A carrier robot has an open slot round its body for its laser scanners, and a finger can reach through it to the drive wheel. Design a guard that keeps fingers from wheel, carrier and springs.

Datum: the wheel's middle at rest; x outboard, y along, z up. The slot runs from z = 55 to 78, with its outer face at x = 60. Its lower edge is a lip that reaches in to x = 35. The moving carrier reaches x = 20 and y = ±142, and travels 18 mm down and 16 up; its springs reach x = 20.5. Above them is a fixed steel plate, with its outboard edge at x = 20 and its top at z = 153. It has M5 threads at x = 12, y = ±80, and screw heads 18 mm across at x = 0, y = ±120. The shell's underside is at z = 163.

The scanner's light passes just outside x = 25, so stay within it. Expect a push by hand, nothing more. 200 a year.

There are only 5 mm between the moving carrier and the scanner's light, so the guard has to be a thin sheet: 2 mm 5052, laser cut, folded and powder coated. Its inside stands at x = 22, 2 mm off the carrier and 1.5 off the springs, and its outside at x = 24.

The panel is 300 mm long and reaches down to z = 25, 30 mm below the slot. A straight finger, slanted down from the slot's upper edge over its lip, meets the panel no lower than z = 55 - 11 x 23 / 25 = 45, which is 20 mm above the panel's lower edge. The 11 mm between lip and panel do let a thin finger bend down, but it then points along the panel, and its joints don't bend back the other way to hook under it. Both ends are folded inward by 60 mm. They close the way round to the springs, stay 6 mm clear of the carrier's ends and stiffen the panel.

A top tab, 190 mm long, lies on the fixed plate with two 5.5 mm holes. It ends at y = ±95, short of the screw heads at ±120, and the panel's upper edge slopes down from there. With everything hung from the fixed plate, the guard stays still while the wheel moves.

The model, in CadQuery:

```python
"""Wheel guard. It hangs from the fixed plate, and keeps a finger in the scanner slot from wheel, carrier and springs.
Its outside, at the brief's x = 24, is z = 0 here, and +z points inboard. x runs along the brief's -y, and y is up, from the brief's z = 83."""

import math
import cadquery as cq

ALU_T, ALU_R = 2, 2  # thickness and inside bend radius of the guard's aluminium
CLEAR = {3: 3.4, 4: 4.5, 5: 5.5, 6: 6.6, 8: 9}  # ISO 273 clearance holes
CARRIER_W = 40
GUARD_L, GUARD_H, GUARD_GAP, GUARD_RETURN, GUARD_TAB_L, GUARD_TAB_W, GUARD_TAB_H = 300, 116, 2, 60, 190, 19.5, 12
GUARD_SCREWS = [(12, -80), (12, 80)]  # from the wheel's middle

OUTER = ALU_R + ALU_T


def flange(distance, width, height):
    """A bend that starts that far out along +y, and the rectangular flat beyond it, up to the height."""
    s = math.sqrt(0.5)
    return (
        cq.Workplane("YZ")
        .moveTo(distance, 0)
        .threePointArc((distance + OUTER * s, OUTER - OUTER * s), (distance + OUTER, OUTER))
        .lineTo(distance + OUTER, height)
        .lineTo(distance + ALU_R, height)
        .lineTo(distance + ALU_R, OUTER)
        .threePointArc((distance + ALU_R * s, OUTER - ALU_R * s), (distance, ALU_T))
        .close()
        .extrude(width / 2, both=True)
    )


GUARD_X, GUARD_TOP = CARRIER_W / 2 + GUARD_GAP + ALU_T, GUARD_H / 2 + GUARD_TAB_H

x, top = GUARD_L / 2 - OUTER, GUARD_TOP - ALU_R
half = [(x, -GUARD_H / 2), (x, GUARD_H / 2), (GUARD_TAB_L / 2, top)]
guard = cq.Workplane("XY").polyline(half + [(-a, b) for a, b in reversed(half)]).close().extrude(ALU_T)
guard = guard.union(flange(top, GUARD_TAB_L, GUARD_TAB_W))
for turn in (90, 270):
    guard = guard.union(flange(x, GUARD_H, GUARD_RETURN).rotate((0, 0, 0), (0, 0, 1), turn))

screws = (
    cq.Workplane("XZ", origin=(0, GUARD_TOP, GUARD_X))
    .pushPoints([(-y, -across) for across, y in GUARD_SCREWS])
    .circle(CLEAR[5] / 2)
    .extrude(-2 * ALU_T)
)

result = guard.cut(screws)
```
